- Third reduction gear of a toy's drive, on a fixed 2 mm steel pin. One per toy, 100,000 a year.
- Module 0.5, 20° pressure angle.
- Driven by a 10-tooth pinion at 10.5 mm; ratio 3.2. The 32-tooth wheel on that pinion, 16.65 across, overlaps this gear's big row and turns 2.5 from the face where this gear's two rows meet.
- Drives a 34-tooth gear at 11.42 mm; ratio 34:12. That gear is 3.2 wide and slides 1.2 along its axis when an overload clutch lets go. It must stay in mesh, and this gear must end its slide.
- Both mating gears have shifted profiles: 0.35 on the small one, -0.35 on the large one.
- Output torque: 60 mN m, up to 150 when the clutch lets go. Output speed 100 rpm.
- Thrust faces 4 mm across at both ends, with 0.15 of play at each, 0.3 in all. Greased.

The ratios and centres fix 32 and 12 teeth; widths, material and gate are left to choose.

The small row is 4.6 long: 3.2 for the mating gear, 1.2 for its slide and 0.2 to spare. The big row's face then stops the slide. At 150 mN m the teeth carry 150 / 8.5 = 18 N. With a form factor of 0.3 that is 18 / (3.2 × 0.5 × 0.3) = 37 MPa, which acetal takes for the moment until the clutch clicks. The big row sees less force and is 2.1 wide.

Acetal also runs on a steel pin without a bush; the bore is 2.1. Profile shift of +0.35 thickens the 12 small teeth at the root, and the big row takes -0.35 to suit its pinion.

Injection moulding makes both rows and the bore in one half of the tool, so they are concentric. The gate's stub could be 0.5 high, and the driving pinion's wheel passes 2.5 - 2.1 = 0.4 from that face, so the stub sits in a pocket 0.6 deep, outside the thrust face.

The part in build123d (millimetres):

```python
"""Last compound gear."""

import math
from build123d import *

DRAFT = 1
GATE_D, VESTIGE, GATE_POCKET_D, GATE_POCKET_DEEP = 1, 0.5, 1.8, 0.6  # a pin gate in a running face tears off in a pocket, and leaves a vestige of this height at most
WHEEL_GATE = 3.2
PIN_D = 2
MODULE, SHIFT, BACKLASH, TRAIN = 0.5, 0.35, 0.1, [(9, 32), (10, 32), (10, 32), (12, 34)]  # teeth of pinion and wheel
WHEEL_WIDE = 2.1
PINION_WIDE = 2.9
OUTPUT_WIDE = 3.2
CLUTCH_TRAVEL = 1.2


def rise(length, degrees=DRAFT):
    return length * math.tan(math.radians(degrees))


def polar(length, degrees, start=(0, 0)):
    return start[0] + length * math.cos(math.radians(degrees)), start[1] + length * math.sin(math.radians(degrees))


def peg(at, d, z0, z1, draft=0):
    """A round pin of diameter d at z0, drawn to z1; it narrows by the draft."""
    plane, high = Plane((*at, z0), z_dir=(0, 0, z1 - z0), x_dir=(0.6, 0.8, 0)), abs(z1 - z0)
    return Solid.make_cone(d / 2, d / 2 - rise(high, draft), high, plane) if draft else Solid.make_cylinder(d / 2, high, plane)


def gate_pocket(x, z):
    """The pocket round a pin gate's vestige, in a top face at z."""
    floor = z - GATE_POCKET_DEEP
    return (peg((x, 0), GATE_POCKET_D, z, floor, 5) - peg((x, 0), GATE_D, floor, floor + VESTIGE)).solid()


PINIONS_WIDE = [PINION_WIDE, PINION_WIDE, CLUTCH_TRAVEL + OUTPUT_WIDE + 0.2]  # the output gear slides along the last one


def gear_outline(teeth, shift, above, below):
    """An involute gear of 20 degrees, with a tooth on +x. The teeth reach so many modules above and below the pitch circle."""
    pitch = MODULE * teeth / 2
    base, tip, root = pitch * math.cos(math.radians(20)), pitch + above * MODULE, pitch - below * MODULE
    unwound = lambda r: math.degrees(math.tan(a := math.acos(min(base / r, 1))) - a)
    thick = MODULE * (math.pi / 2 + 2 * shift * math.tan(math.radians(20))) - BACKLASH / 2
    half = lambda r: math.degrees(thick / 2 / pitch) + unwound(pitch) - unwound(r)
    radii, edges = (root, base, (base + tip) / 2, tip), []
    for k in range(teeth):
        up, down, following = ([polar(r, 360 * n / teeth + way * half(r)) for r in radii] for n, way in ((k, -1), (k, 1), (k + 1, -1)))
        edges += [Edge.make_line(*up[:2]), Edge.make_three_point_arc(*up[1:]), Edge.make_line(up[3], down[3]), Edge.make_three_point_arc(*down[:0:-1]), Edge.make_line(down[1], down[0]), Edge.make_line(down[0], following[0])]
    return Face(Wire(edges))


def pinion_outline(teeth):
    return gear_outline(teeth, SHIFT, 1.3, 1)


def wheel_outline(teeth):
    return gear_outline(teeth, -SHIFT, 0.65, 1.7)


k = 2

with BuildPart() as gear:
    extrude(wheel_outline(TRAIN[k][1]), amount=WHEEL_WIDE)
    extrude(pinion_outline(TRAIN[k + 1][0]), amount=-PINIONS_WIDE[k])
    Cylinder(PIN_D / 2 + 0.05, 12, mode=Mode.SUBTRACT)
    add(gate_pocket(WHEEL_GATE, WHEEL_WIDE), mode=Mode.SUBTRACT)

result = gear.part
```
